- Outer half of the frame in a toy crawler's track module. It ties five wheel pairs to the drive hub and rocks on that hub.
- Datum: hub axis and the belt's middle plane; x along the track, y up, z outward; mm.
- Hub: a turning acetal sleeve, 14 across at z = 0 and tapering to 13.75 at its end, z = 14.5. Its sprocket is 47 across and reaches z = 4.9.
- Wheel pins, 3 mm, turning: (±54, -16), (±28, -38.5), (0, -38.5). Wheels of 20.4 start at z = 7.3.
- The inner half meets it at z = 0, with 4.4 mm spigots 1 high round 2.5 × 12 screws at (±36, -18) and (±14, -30), driven from outside.
- Belt lugs run 4 mm inside the wheels' rims.
- Load: 40 N on the module, shared by both halves. Sand and stones.
- Nothing beyond z = 17.5.
- 200,000 a year.

The plate is the module's armour and its bearing at once. PA6 is tough against stones and bears slow pins and the hub without bushes.

It is a shallow tray, 7 mm deep with walls of 1.6 to 1.8 mm, open toward the belt's middle so that it draws in one direction. Inside, it is cleared for the sprocket. Its edge runs 4.4 mm round the outer wheel axes, which leaves 1.8 mm to the belt's lugs.

A round boss carries the hub's bearing out to z = 15, close to the limit, since a wide stance holds the frame square. The sleeve, 13.8 mm across here, overlaps this 14.1 mm bore by 1.3 mm with 0.3 mm of play, so half the load gives 20 / (13.8 × 1.3) = 1.1 MPa. Two hollow arms, raised by 4 mm, brace the boss toward the wheels.

The pins run in 3.2 mm holes. The screw bosses have 4.6 mm recesses that take the spigots, so these locate the halves and the screws only clamp. Six small holes pierce the boss.

The part in CadQuery (millimetres):

```python
"""Outer plate."""

import math
import cadquery as cq

HUB_Z = 53
WALL = 1.8
DRAFT = 0.6
CLEAR = 2.8
BOSS = 5.4
BAND = 1.3
RIB_H = 2.2
STUD_H = 1.5
LUG_H = 4
SPROCKET_R = 22.8
ROLLER_R = 9.5
ROLLER_PIN = 3
BELT_STRETCH = 0.7  # rollers and sprocket stand this far beyond the belt as moulded, which stretches it by 4.4 mm, more than the stalled drive lets out
IDLER, ROLLER_PITCH = (54, -16), 28
ROLLER_Y = ROLLER_R + BAND + RIB_H + STUD_H - HUB_Z
ROLLERS = [IDLER, (ROLLER_PITCH, ROLLER_Y), (0, ROLLER_Y), (-ROLLER_PITCH, ROLLER_Y), (-IDLER[0], IDLER[1])]
FRAME_HALF = 7
FRAME_BOSS_R = 16
FRAME_BOSS_OUT = 15
FRAME_SCREWS = [(36, -18), (14, -30), (-14, -30), (-36, -18)]
FRAME_ARM, FRAME_ARM_W, FRAME_ARM_H = (27, -19), 11, 4  # the raised arms of the outer plate
HUB_D = 14
BOTH = (-1, 1)


def polar(r, angle, centre=(0, 0)):
    return centre[0] + r * math.cos(math.radians(angle)), centre[1] + r * math.sin(math.radians(angle))


def heading(a, b):
    """The direction from a to b in plan, in degrees."""
    return math.degrees(math.atan2(b[1] - a[1], b[0] - a[0]))


def peg(at, d, z0, z1, draft=DRAFT):
    """A round boss or hole, d across at z0; it narrows toward z1 by the draft."""
    base, way, high = cq.Vector(*at, z0), cq.Vector(0, 0, z1 - z0), abs(z1 - z0)
    tip = d / 2 - high * math.tan(math.radians(draft))
    solid = cq.Solid.makeCone(d / 2, tip, high, base, way) if draft else cq.Solid.makeCylinder(d / 2, high, base, way)
    return cq.Workplane(obj=solid)


def through(at, z0, z1, d=CLEAR):
    """A long clearance hole, cored from z0; it has narrowed to d at z1."""
    return peg(at, d + 2 * abs(z1 - z0) * math.tan(math.radians(DRAFT)), z0, z1)


def wrap(circles, z=0, more=0):
    """The taut outline at z, anticlockwise, round circles of (centre, radius)."""
    ways = [
        heading(a, b) - 90 + math.degrees(math.asin((ra - rb) / math.dist(a, b)))
        for (a, ra), (b, rb) in zip(circles, [*circles[1:], circles[0]])
    ]
    outline = cq.Workplane("XY", origin=(0, 0, z))
    for k, (centre, r) in enumerate(circles):
        start = ways[k - 1]
        end = start + (ways[k] - start) % 360
        first, middle, last = (polar(r + more, a, centre) for a in (start, (start + end) / 2, end))
        outline = outline.lineTo(*first) if k else outline.moveTo(*first)
        outline = outline.threePointArc(middle, last)
    return outline.close()


boss_top = FRAME_BOSS_OUT

corner, inside = ROLLER_R - LUG_H - 1.1, FRAME_HALF - WALL
foot = [(ROLLERS[k], corner) for k in (4, 3, 1, 0)]
crown = [((0, 0), FRAME_BOSS_R + 0.5), ((-33, IDLER[1]), corner - 0.5), ((33, IDLER[1]), corner - 0.5)]

plate = wrap(foot).extrude(FRAME_HALF, taper=DRAFT).union(wrap(crown).extrude(FRAME_HALF, taper=DRAFT))
for part in (foot, crown):
    plate = plate.cut(wrap(part, more=-1.6).extrude(inside, taper=DRAFT))
plate = plate.cut(peg((0, 0), 2 * (SPROCKET_R + BELT_STRETCH + 1), 0, inside, 1))
plate = plate.union(peg((0, 0), 2 * FRAME_BOSS_R, FRAME_HALF, boss_top, 1))

for way in BOTH:
    end = (way * FRAME_ARM[0], FRAME_ARM[1])
    arm = [((0, 0), FRAME_ARM_W / 2), (end, FRAME_ARM_W / 2)]
    plate = plate.union(wrap(arm, FRAME_HALF).extrude(FRAME_ARM_H, taper=3))
    plate = plate.cut(wrap(arm, inside, -WALL).extrude(FRAME_ARM_H, taper=3))

plate = plate.cut(peg((0, 0), 2 * (FRAME_BOSS_R - WALL), inside, boss_top - WALL, 1))
plate = plate.cut(peg((0, 0), HUB_D + 0.1, boss_top - WALL, boss_top, 0))

for at in ROLLERS:
    plate = (
        plate.union(peg(at, 2 * corner - 1.2, inside, 0))
        .cut(peg(at, 5, 0, inside))  # the pin bears in the outer wall only
        .cut(peg(at, ROLLER_PIN + 0.2, inside, FRAME_HALF, 0))
    )

for at in FRAME_SCREWS:
    plate = (
        plate.union(peg(at, BOSS + 1, inside, 0))
        .cut(through(at, 0, FRAME_HALF))
        .cut(peg(at, 4.6, 0, 1.2, 0))
    )

for k in range(6):
    plate = plate.cut(peg(polar(11, 30 + 60 * k), 3.4, boss_top - WALL, boss_top, 0))

result = plate
```
